A standing lift supports the user's chest with a foam pad. This is the hard core inside it. It also backs a contact sensor that stops the lift when the pad comes down on a thigh.

- Datum: the vertical mounting plane, and the sensor's top face.
- Four M5 screws come from behind, 40 mm either side of the centre, 40 and 71 mm above the sensor's top face. Once the foam is on, nobody can reach their far ends.
- The sensor is a flat mat, 200 mm wide and 30 mm deep. Its front edge lies 49 mm ahead of the mounting plane. It needs firm backing over at least three quarters of its depth.
- The pad is 240 mm wide, and reaches 15 mm below the sensor's top face and 161 mm above it.
- The chest leans on the pad with 400 N. At least 35 mm of foam must lie ahead of any metal.
- The pad's weight rests on the thigh, so keep it low.
- 400 a year.

One bent sheet does three jobs: an upright back for the screws, a shelf over the sensor and a front lip. It is 200 mm wide, the sensor's width. The shelf ends 51 mm ahead of the mounting plane, 2 mm past the sensor. The lip's bend starts 5.5 mm short of the sensor's front edge, so 24.5 of its 30 mm lie against the flat.

A bare shelf edge would press through the foam as a line. The lip turns up 40 mm instead, so even the whole lean on it alone gives 400 / (200 × 40) = 0.05 MPa, with about 40 mm of foam in front. With that force at the lip's top, the bend sees some 50 MPa.

I choose 3 mm 5052-H32 aluminium, at about a third of the weight of the same sheet in steel. Inside bend radii are 4.5 mm, and the exposed corners are rounded to 5 mm.

The four holes are 6.4 mm, for clinch nuts pressed in before the foam goes on. The lip is bent first, then the shelf.

The part in build123d (millimetres):

```python
"""Chest board. Its shelf backs the contact sensor, and ends in a broad lip deep in the foam.

Drawn in its place on the lift, x toward the user and z up from the floor:
the mounting plane is at x = 377, and the sensor's top face at z = 951.
"""

from math import radians, sin, tan
from build123d import *

CLINCH = {3: (4.2, 6.3, 1.5), 4: (5.4, 7.9, 2), 5: (6.4, 8.7, 2)}  # clinch nuts: hole, body, height
CHEST_X = 376
CHEST_SCREWS = [(y, z) for z in (991, 1022) for y in (-40, 40)]
CLOTH = 1
CHEST_Z1 = 1112
CHEST_BOARD_T, CHEST_BOARD_W, CHEST_BOARD_TOP = 3, 200, 1093
SHELF_Z, SHELF_END, SHELF_LIP = 951, 428, 40  # 40 or more of foam lie between the lip and the user


def line(corners, closed=False):
    """Lines through corners (x, y) or (x, y, radius), rounded where a radius is given."""
    points, spans, edges = [Vector(*c[:2]) for c in corners], [], []
    for k, (corner, p) in enumerate(zip(corners, points)):
        if r := sum(corner[2:]):
            a, b = (points[k - 1] - p).normalized(), (points[(k + 1) % len(points)] - p).normalized()
            half = radians(a.get_angle(b)) / 2
            spans.append((p + a * r / tan(half), p + (a + b).normalized() * (r / sin(half) - r), p + b * r / tan(half)))
        else:
            spans.append((p,))
    for span, ahead in zip(spans, spans[1:] + [spans[0] if closed else spans[-1][-1:]]):
        if len(span) == 3:
            edges.append(Edge.make_three_point_arc(*span))
        if (ahead[0] - span[-1]).length > 1e-6:
            edges.append(Edge.make_line(span[-1], ahead[0]))
    return Wire(edges)


def facing_up(wire):
    face = Face(wire)
    return face if face.normal_at().Z > 0 else -face


def outline(corners):
    return facing_up(line(corners, closed=True))


def shifted(corners, by, closed=False):
    """The same corners moved to the left of their line."""
    points, moved, last = [Vector(*c[:2]) for c in corners], [], len(corners) - 1
    for k, (corner, p) in enumerate(zip(corners, points)):
        a, b = (p - points[k - 1]).normalized(), (points[(k + 1) % len(points)] - p).normalized()
        if not closed:
            a, b = (b, b) if k == 0 else (a, a) if k == last else (a, b)
        q = p + Vector(-a.Y - b.Y, a.X + b.X) * by / (1 + a.dot(b))
        r = sum(corner[2:])
        moved.append((q.X, q.Y, r and r - by * (1 if a.cross(b).Z > 0 else -1)))
    return moved


def strip(corners, thickness):
    """The section of a bent sheet that lies to the left of the corners' line."""
    return outline([*corners, *shifted(corners, thickness)[::-1]])


back, r = CHEST_X + CLOTH, 2.5 * CHEST_BOARD_T
with BuildPart() as board:
    section = strip([(back, CHEST_BOARD_TOP), (back, SHELF_Z, r), (SHELF_END, SHELF_Z, r), (SHELF_END, SHELF_Z + SHELF_LIP)], CHEST_BOARD_T)
    extrude(Plane.XZ * section, CHEST_BOARD_W / 2, both=True)
    fillet(board.edges().filter_by(Axis.X).filter_by_position(Axis.Z, SHELF_Z + SHELF_LIP - 1, CHEST_Z1), 5)
    with Locations(Plane.YZ.offset(back)), Locations(*CHEST_SCREWS):
        Hole(CLINCH[5][0] / 2, 2 * CHEST_BOARD_T)

result = board.part
```
